Between a patrol robot's mast tube and the camera ring above it sits this adapter, one in each of 60 robots a year. The datum is the tube's top end. The tube is 6061 aluminium, 158.75 mm outside, with a seat bored 153.6 mm wide and 10 mm deep. The ring's foot lies 36 mm higher; it is 170 mm across, has a seat 160 mm wide and 16 mm deep, and takes three countersunk M4 screws from the side, 9 mm above its foot and 120° apart, one of them toward the robot's nose. The ring must come off for service. Camera leads and plugs pass through the middle. The robot's lid, with a 173 mm hole, slides up past the outside. A 300 N side push acts 388 mm above the ring's foot, and rain runs down the mast.

The lower joint can be permanent, so I weld it, and take 6061-T6 to match the tube. The upper one is a spigot with screws.

The part is all rings, so it is turned. Starting from thick tube with a 139.7 mm bore saves cutting out a solid core; the bore is finished at 144 mm for the leads.

A spigot 153.4 mm across and 8 mm long centres it in the mast for welding. It doesn't set the angle, so one screw hole is turned to the mast's nose side before the weld. The outside then flares from 158.75 to 170 mm over 19 mm, which meets both neighbours flush and lets the lid's 173 mm hole slide past.

The upper spigot is 159.8 mm across and 15 mm high. Its wall is 7.9 mm, enough for full M4 threads straight into the metal. The push makes 300 × 0.388 = 116 Nm at this joint. If the ring tipped on its rim and the screws alone held it down, the worst one would carry about 610 N in shear, or 70 MPa.

Left dry, this upper joint would let rain creep up the 0.1 mm gap round the spigot, and along the three screws, whose holes run through into the bore. So each time the ring goes on, the shoulder under its foot, where the two meet on a land 4 mm wide, and the seats of the screws' heads get flange sealant. I choose a kind that doesn't set: with the screws out, the ring still lifts off for service, and the old sealant is wiped away before the new goes on.

The model, in OpenSCAD:

```openscad
// Mast crown. z is the height above the ground: the mast tube's top end lies at z = 958. The robot's nose lies at -45 degrees from x.

$fn = 96;

LEAD_IN = 0.5;
MAST_D = 158.75;
MAST_FLARE_Z = [958, 977];
RING_Z = 994;
MAST_SEAT_R = 76.8;
RING_D = 170;
RING_SCREW_Z = 1003;
RING_SEAT_D = 160;
RING_SEAT_L = 16;

function xy(p) = [p[0], p[1]];
function toward(from, to, distance) = from + distance * (to - from) / norm(to - from);

// A profile in which a point's third number is the chamfer at that corner.
function chamfered(profile) = let (n = len(profile)) [
    for (i = [0 : n - 1])
        let (point = profile[i], here = xy(point))
        each len(point) > 2
            ? [for (k = [n - 1, 1]) toward(here, xy(profile[(i + k) % n]), point[2])]
            : [here]
];

// Revolves a profile of (radius, z) about z.
module turned(profile) {
    rotate_extrude($fn = 360)
        polygon(chamfered(profile));
}

// The ring goes on with non-setting flange sealant on the shoulder at RING_Z and under its screws' heads
MAST_CROWN = [
    [MAST_SEAT_R - 0.1, MAST_FLARE_Z[0] - 8, 1],
    [MAST_SEAT_R - 0.1, MAST_FLARE_Z[0]],
    [MAST_D / 2, MAST_FLARE_Z[0]],
    [RING_D / 2, MAST_FLARE_Z[1]],
    [RING_D / 2, RING_Z, 1],
    [RING_SEAT_D / 2 - 0.1, RING_Z],
    [RING_SEAT_D / 2 - 0.1, RING_Z + RING_SEAT_L - 1, 1],
    [72, RING_Z + RING_SEAT_L - 1, LEAD_IN],
    [72, MAST_FLARE_Z[0] - 8, LEAD_IN]
];
RING_SCREW_WAYS = [for (k = [0 : 2]) -45 + 120 * k];

difference() {
    turned(MAST_CROWN);
    for (way = RING_SCREW_WAYS)
        translate([0, 0, RING_SCREW_Z])
            rotate([0, 90, way])
                cylinder(d = 4, h = RING_D);
}
```
